Two bearing supports carry each ball screw along a frame wall. Their seats are milled 2 mm deep into the wall, but the screw's axis is set for supports at the level of the wall's original face. Please design what fills the difference.

Take the middle of the seat's width, at the height of the screw's axis, as zero. Each seat is 28 mm wide along the screw, begins 40 mm below the axis with 10 mm corners, and is open at the top. One support has a foot of 24 x 60 mm, the long side upright, with four M6 screws at 6.5 mm to each side along the screw and 23 mm above and below. The other has a foot 19 mm wide and 60 high, with two M6 screws on its middle line, also at 23 mm above and below.

The screw pushes with 2 kN along its axis, and 3.8 at peak. The wide support takes all of it; the narrow one lets the screw slide. Each machine has two of each support, so 1200 seats a year need filling.

Thickness is what matters, so I take 2 mm cold-rolled DC01, which is even enough to use as bought. It is laser-cut, tumbled so that no burr lifts the support, and zinc plated.

One shape serves both supports. It is 25 x 60 mm, 1 mm wider than the larger foot, and leaves 1.5 mm to each side of the seat. Instead of round holes it has two slots, 6.6 mm wide with end centres 13 mm apart. Each takes either the pair of screws of the wide support or the single middle screw of the narrow one. Fitters can't pick the wrong piece, and it fits either way up.

Four M6 screws of class 8.8, tightened to 10 N m, press the wider foot down with about 9 kN each, 36 kN in all. At a friction of 0.15 they grip with 5.4 kN, which carries the 3.8 kN. The slots leave about 1200 mm² of clamped face under that foot, so the pressure is only 30 MPa.

The part in CadQuery (millimetres):

```python
"""Support packing."""

import cadquery as cq

SEAT_DEPTH = 2
FIXED_SUPPORT_L = 25
FREE_SUPPORT_L = 20
SUPPORT_BOLTS = 46
SUPPORT_ROWS = {FIXED_SUPPORT_L: (6, 19), FREE_SUPPORT_L: (10,)}
SIDES = {1: "right", -1: "left"}
CLEAR = {3: 3.4, 4: 4.5, 5: 5.5, 6: 6.6, 8: 9, 10: 11}


def make_support_packing():
    """Lies under a screw support in its milled seat."""
    first_row, last_row = SUPPORT_ROWS[FIXED_SUPPORT_L]
    slots = (
        cq.Workplane("YZ")
        .pushPoints([(0, s * SUPPORT_BOLTS / 2) for s in SIDES])
        .slot2D(last_row - first_row + CLEAR[6], CLEAR[6])
        .extrude(SEAT_DEPTH, both=True)
    )
    return (
        cq.Workplane("YZ")
        .rect(FIXED_SUPPORT_L, 60)
        .extrude(SEAT_DEPTH / 2, both=True)
        .edges("|X")
        .fillet(1)
        .cut(slots)
    )


result = make_support_packing()
```
